Needed: the lower half of a crop drone's nose fairing, 500 a year. It surrounds sensors that are themselves sealed, and hangs from the frame above. Datum: the underside of its floor, at the centre; x forward, z up.

- Seam with the upper half at z 101. Outline there, each side: y 194 back from x 51, then (87, 156), (112, 70), (118, 0).
- A sensor plate lies at z 24, with M4 posts coming down through it at x ±25, y ±76. It also carries a bare circuit board, 58 by 124, at z 36.
- A ground radar looks down at the centre. Its face is 65 by 81; its body, from z 2.7 up, is 67 by 90.
- An obstacle radar and a camera look forward; their faces are at x 65, 62 wide, from z 20 to 79.
- On each side, two lamp lenses, 21 across, shine forward at y 167, z 47 and y 164, z 15.
- Cables, 26 across, cross the seam behind at y ±57. The arm hinges need room from z 32 up, on each side outboard of y 123 and behind a line from (-41, 124) to (57, 251).
- Spray, stones, sun, daily washing.

I mould this in ASA with a 2.2 mm wall, for sun and low weight. Four bosses rise to z 24 and take threaded inserts. The posts clamp the sensor plate onto them, so the shell carries little more than itself and its lamps. The bosses are cored to keep their walls thin.

In front, a bay is sunk into the nose, and its back wall stands nearly upright just ahead of the radar. A window of 54 by 55 mm there gives the forward view. That wall leans only 1°, which is 1.0 mm over the window's height and less than the wall's own 2.2 mm. The mould's two halves therefore cannot form this window between them, and it needs a slide from the front. The floor's window is 66 by 82 mm, half a millimetre clear round the ground radar's face. Each pair of lenses shares one figure-eight opening, so one lamp unit fills it.

Beside the floor the chin drops to z -14, which makes two troughs. Water would stand there below the floor's window, so each has a 5 mm drain.

The hinge and cable openings are notches up to the seam, with walls leaning 3° for a clean shut-off. A rim 1 mm proud stiffens the edge.

None of these openings is tight, so wash water will reach the circuit board on the sensor plate. The board must be coated and its plugs sealed before the drone is washed.

The part in build123d (millimetres):

```python
"""Nose lower shell, drawn where it sits on the drone: the datum under the middle of its floor is at (385, 0, 396); x forward, z up."""

import functools
import math
from collections import namedtuple
from build123d import *

End = namedtuple("End", "way pin azimuth rise roll length fold beam_end floor web clip_x plate_t plate_r")
FRONT = End(way=1, pin=(360, 238, 496), azimuth=52.5, rise=3.5, roll=-9, length=815, fold=125, beam_end=267, floor=444, web=329, clip_x=130, plate_t=6, plate_r=27)
REAR = End(way=-1, pin=(-312, 237, 624), azimuth=130, rise=-4.5, roll=2, length=845, fold=134, beam_end=-221, floor=580, web=-296, clip_x=-74, plate_t=8, plate_r=30)
SHUT_OFF = 3  # the draft of walls with a notch, in which a mould's halves shut on each other
PX = (1, 0, 0)
PZ = (0, 0, 1)
BOTH = (1, -1)


def sin(angle):
    return math.sin(math.radians(angle))


def cos(angle):
    return math.cos(math.radians(angle))


def tan(angle):
    return math.tan(math.radians(angle))


def corners(x, y):
    return [(a * x, b * y) for a in BOTH for b in BOTH]


def brick(x0, x1, y0, y1, z0, z1):
    return Solid.make_box(abs(x1 - x0), abs(y1 - y0), abs(z1 - z0), Plane((min(x0, x1), min(y0, y1), min(z0, z1))))


def rod(at, along, d, length, end_d=None):
    plane = Plane(origin=at, z_dir=along)
    return Solid.make_cone(d / 2, end_d / 2, length, plane) if end_d not in (None, d) else Solid.make_cylinder(d / 2, length, plane)


def turned(profile):
    """A solid of revolution about z from the corners (radius, z) of its half section."""
    with BuildPart() as part:
        with BuildSketch(Plane.XZ) as half:
            add(outline(profile))
        revolve(half.sketch, Axis.Z)
    return part.part


def outline(points):
    """A face from (x, y) corners; a third number rounds that corner."""
    flat = [p[:2] for p in points]
    area = sum(a[0] * b[1] - b[0] * a[1] for a, b in zip(flat, flat[1:] + flat[:1]))
    with BuildSketch() as sketch:
        Polygon(*(flat if area > 0 else flat[::-1]), align=None)
        for x, y, radius in (p for p in points if len(p) > 2):
            fillet(sketch.vertices().sort_by_distance((x, y, 0))[0], radius)
    return sketch.sketch


def mirrored(points):
    """The half outline on +y, and its mirror image on the way back."""
    return [*points, *((p[0], -p[1], *p[2:]) for p in points[::-1] if p[1])]


def mirrored_x(points):
    return [(p[1], p[0], *p[2:]) for p in mirrored([(p[1], p[0], *p[2:]) for p in points])]


def faceted(facets, inset=0, edge=0, twin=True):
    """A convex body behind facets (x, y, z, azimuth, elevation of the normal), each mirrored in y, with rounded edges."""
    body = brick(-1000, 1000, -1000, 1000, -1000, 1200)
    for x, y, z, azimuth, elevation in facets:
        for side in BOTH if twin and abs(sin(azimuth) * cos(elevation)) > 0.001 else (1,):
            normal = Vector(cos(azimuth) * cos(elevation), side * sin(azimuth) * cos(elevation), sin(elevation))
            plane = Plane(origin=Vector(x, side * y, z) - normal * (inset + edge), z_dir=normal)
            body = body.cut(plane * brick(-3000, 3000, -3000, 3000, 0, 3000))
    body = body.solid()
    return body.offset_3d(None, edge, kind=Kind.ARC) if edge else body


def prism(face, z0, z1, plane=Plane.XY):
    return Solid.extrude(plane.offset(z0) * face.faces()[0], plane.z_dir * (z1 - z0))


def rounded_box(x, y, radius, z0, z1):
    return prism(outline([(x / 2, y / 2, radius), (-x / 2, y / 2, radius), (-x / 2, -y / 2, radius), (x / 2, -y / 2, radius)]), z0, z1)


def pair(shape):
    return [shape, shape.mirror(Plane.XZ)]


def point(frame, x=0, y=0, z=0):
    return tuple((frame * Pos(x, y, z)).position)


FOOT_D = 46
SKID_Y, SKID_TOE, SKID_LEAN = 279, 2.4, 12.2
SKID_Z, HUMP_Z = FOOT_D / 2, 143
SKID_PATH = [(-324, 560), (-553, 192), (-512, SKID_Z), (-351, SKID_Z), (-202, HUMP_Z), (110, HUMP_Z), (257, SKID_Z), (461, SKID_Z), (307, 345), (310, 430)]
SKID_NORMAL = Vector(tan(SKID_TOE), 1, tan(SKID_LEAN)).normalized()


def skid_point(x, z, side=1):
    return Vector(x, side * (SKID_Y - x * tan(SKID_TOE) - z * tan(SKID_LEAN)), z)


def sleeve_frame(end, side):
    """The top of a landing leg, z up the leg; only the tail's shell makes room for it."""
    top, below = (skid_point(*p, side) for p in (SKID_PATH[:-3:-1] if end is FRONT else SKID_PATH[:2]))
    up = (top - below).normalized()
    across = Vector(side * SKID_NORMAL.X, SKID_NORMAL.Y, side * SKID_NORMAL.Z)
    return Plane(origin=top + up * ((end.floor - end.plate_t - top.Z) / up.Z), x_dir=across.cross(up), z_dir=up).location


CROSS_H = 88
DECK_SCREWS_Y = (-100, -33, 33, 100)
WEB_HOLE_Y = 57
DECK_T = 3
SHELL_WALL, SHELL_EDGE, SHELL_BLEND, SEAM_BAND = 2.2, 7, 3.5, 7
Housing = namedtuple("Housing", "end seam back centre floor roof notch plan top valleys chin hollows")
NOSE = Housing(FRONT, seam=497, back=341, centre=385, floor=396, roof=607.2, notch=(428, 548),
               plan=((400, 194, 90), (436, 194, 44), (472, 156, 17), (497, 70, 5)),
               top=((440, 160, 626, 0, 88), (494, 70, 522, 5, 26), (470, 156, 522, 17, 14), (400, 192, 540, 90, 6), (434, 192, 540, 44, 6), (262, 0, 540, 180, SHUT_OFF), (262, 0, 590, 180, 50)),
               valleys=(((400, 0, 607.2, 0, -90), (400, 100, 607.2, 90, -66), (0, 0, 700, 0, 90), (600, 0, 600, 0, 0), (200, 0, 600, 180, 0)),
                        ((341, 0, 497, 0, -SHUT_OFF), (300, 124, 497, 90, -SHUT_OFF), (0, 0, 700, 0, 90), (0, 0, 400, 0, -90), (200, 0, 600, 180, 0))),
               chin=((400, 0, 382, 0, -90), (492, 70, 485, 3, -17), (468, 156, 487, 33, -26), (400, 193, 470, 90, -13), (456, 0, 411, 0, -64), (370, 176, 398, 90, -50), (341, 0, 497, 180, -SHUT_OFF), (345, 0, 400, 180, -45)),
               hollows=(((400, 0, 396, 0, 90), (400, 92, 396, 90, 68), (0, 0, 300, 0, -90), (600, 0, 400, 0, 0), (200, 0, 400, 180, 0)),))
TAIL = Housing(REAR, seam=633, back=-308, centre=-425, floor=532, roof=753.2, notch=(566, 684),
               plan=((-400, 168, 90), (-520, 152, 106), (-548, 105, 163)),
               top=((-308, 150, 779, 180, 86), (-400, 166, 700, 90, 7), (-526, 150, 700, 106, 4), (-547, 105, 735, 168, 16), (-308, 0, 633, 0, SHUT_OFF), (-312, 150, 720, 45, 4)),
               valleys=(((-400, 0, 753.2, 0, -90), (-400, 92, 753.2, 90, -40), (0, 0, 850, 0, 90), (-650, 0, 750, 180, 0), (-200, 0, 750, 0, 0)),),
               chin=((-400, 0, 532, 0, -90), (-400, 167, 605, 90, -17), (-545, 105, 600, 166, -20), (-518, 150, 605, 112, -13), (-308, 0, 633, 0, -SHUT_OFF), (-310, 0, 572, 0, -52)), hollows=())
RADAR_WINDOW = (54, 20, 75)
RADAR_BAY = [(69, 0, 77, 180, 1), (100, 0, 88, 180, 76), (0, 0, 94, 0, 90), (0, 0, -10, 0, -90), (73, 70, 17, 118, 24), (190, 0, 50, 0, 0)]  # its back stands upright
FLOOR_WINDOWS = {NOSE: (0, 0, 66, 82), TAIL: (-4, 30, 40, 28)}  # x, y, length, width
CHIN_DRAIN_AT, CHIN_DRAIN_D = (380, 140), 5  # the nose's two troughs lie below its floor's window, and each has a drain
POSTS = corners(25, 76)
POST_BOSS = 24
LAMP_AT, LAMP_D, LAMP_WAIST = ((167, 443), (164, 411)), 21, 11
GLAND_D = 26


def floor_frame(housing):
    return Pos(housing.centre, 0, housing.floor) * Rot(0, 0, 0 if housing is NOSE else 180)


def deck_z(housing):
    return housing.end.floor + CROSS_H


@functools.cache
def shell_body(housing, up, inset, bay=True):
    """A housing's half above (up = 1) or below its seam; it runs on past the seam."""
    walls = [(x, y, housing.seam, azimuth, SHUT_OFF * up) for x, y, azimuth in housing.plan]
    with BuildPart() as body:
        add(faceted([*walls, *(housing.top if up > 0 else housing.chin), (0, 0, housing.seam - 20 * up, 0, -90 * up)], inset, SHELL_EDGE - inset))
        for facets in housing.valleys if up > 0 else housing.hollows:
            add(faceted(facets, -inset, 4 + inset), mode=Mode.SUBTRACT)
            fillet(body.edges(Select.NEW), SHELL_BLEND - inset)
        if up < 0 and bay and housing is NOSE:
            add(floor_frame(housing) * faceted(RADAR_BAY, -inset, 2 + inset), mode=Mode.SUBTRACT)
            if inset:
                fillet(body.edges(Select.NEW), SHELL_BLEND - inset)
    return body.part


def seam_band(housing, up):
    """The rim that stands 1 proud on both sides of the seam."""
    walls = [(x, y, housing.seam, azimuth, SHUT_OFF * up) for x, y, azimuth in housing.plan]
    limit = housing.back + housing.end.way * 30
    band = faceted([*walls, (limit, 0, 0, 180 if housing is NOSE else 0, 0), (0, 0, 900, 0, 90), (0, 0, 300, 0, -90)], -1, SHELL_EDGE + 1)
    return band & brick(-600, 600, -300, 300, housing.seam, housing.seam + up * SEAM_BAND)


def band_relief():
    """Above the radar's bay the nose's rim stands far from the wall, and is cored out from the seam"""
    x, y, azimuth = NOSE.plan[-1]
    facets = [(x, y, NOSE.seam, azimuth, -SHUT_OFF), (0, 0, NOSE.seam - SEAM_BAND + 1, 0, -90), (0, 0, NOSE.seam + 10, 0, 90), (0, y + 6, NOSE.seam, 90, -SHUT_OFF), (x - 20, 0, NOSE.seam, 180, 0)]
    return faceted(facets, SHELL_WALL, SHELL_WALL / 2)


def shell_notches(housing, up):
    """Room for the hinges, the deck and the cables, open toward the seam."""
    end, (low, high) = housing.end, housing.notch
    plan = Pos(*end.pin) * Rot(0, 0, end.azimuth)
    side = [point(plan, x, -end.way * 57)[:2] for x in (-100, 60)]
    inner = housing.back - end.way * 100
    room = prism(outline([(side[0][0], 123), *side, (inner, side[1][1]), (inner, 123)]), low, high)
    cuts = [*pair(room), *(rod((housing.back - 8, y, housing.seam), PX, GLAND_D, 16) for y in (WEB_HOLE_Y, -WEB_HOLE_Y))]
    if up > 0:
        cuts.append(brick(inner, housing.back + end.way * 8, -124, 124, low, deck_z(housing) + DECK_T + 0.5))
    if up < 0 and housing is TAIL:
        cuts += [*pair(rod(sleeve_frame(end, 1).position + Vector(-7, 0, -45), PZ, 80, 120)), *pair(brick(housing.back - 8, inner, STRUT_Y - STRUT_W / 2 - 2, 140, low + 8, high))]
    if up > 0 and housing is NOSE:
        cuts.append(prism(outline(mirrored_x([(BOX_Y + 2.5, low), (BOX_Y + 1, BOX_Z[1] + BOX_WALL + 1, 1)])), 330, 350, Plane.YZ))
    return cuts


def lamp_prism(grow, x0, x1):
    (y0, z0), (y1, z1) = LAMP_AT
    with BuildPart() as part:
        with BuildSketch(Plane.YZ.offset(x0)):
            with Locations(*LAMP_AT):
                Circle(LAMP_D / 2 + grow)
            add(outline([(y + s * (LAMP_WAIST / 2 + grow), z) for y, z, s in ((y0, z0, 1), (y0, z0, -1), (y1, z1, -1), (y1, z1, 1))]))
        extrude(amount=x1 - x0)
    return part.part


def nose_windows(reach=480):
    """For the radar and the two lamps."""
    width, low, high = RADAR_WINDOW
    return [floor_frame(NOSE) * brick(52, 80, -width / 2, width / 2, low, high), *pair(lamp_prism(0, 390, reach))]


def floor_window(housing):
    x, y, *size = FLOOR_WINDOWS[housing]
    return floor_frame(housing) * Pos(x, y, 0) * rounded_box(*size, 2, -1, SHELL_WALL + 1)


def chin_drains(housing):
    (x, y), bottom = CHIN_DRAIN_AT, housing.chin[0][2]
    return [rod((x, side * y, bottom - 1), PZ, CHIN_DRAIN_D, SHELL_WALL + 2) for side in BOTH if housing is NOSE]


def chin_bosses(housing):
    """Each has the seat of an insert, and is cored below it."""
    boss = turned([(0, 1), (5.3, 1), (5, POST_BOSS), (2.5, POST_BOSS), (2.5, POST_BOSS - 8.5), (2.4, POST_BOSS - 8.5), (2.2, SHELL_WALL), (0, SHELL_WALL)])
    return [floor_frame(housing) * Pos(x, y, 0) * boss for x, y in POSTS]


STRUT_Y = DECK_SCREWS_Y[-1]
STRUT_W = 16
BOX_Y = 32.5
BOX_Z = (deck_z(NOSE) + DECK_T, 591)
BOX_WALL = 2
housing = NOSE

with BuildPart() as part:
    add(shell_body(housing, -1, 0))
    add(seam_band(housing, -1))
    add(shell_body(housing, -1, SHELL_WALL), mode=Mode.SUBTRACT)
    split(bisect_by=Plane.XY.offset(housing.seam), keep=Keep.BOTTOM)
    add(chin_bosses(housing))
    add([*shell_notches(housing, -1), *([*nose_windows(), band_relief()] if housing is NOSE else []), floor_window(housing), *chin_drains(housing)], mode=Mode.SUBTRACT)

result = part.part
```
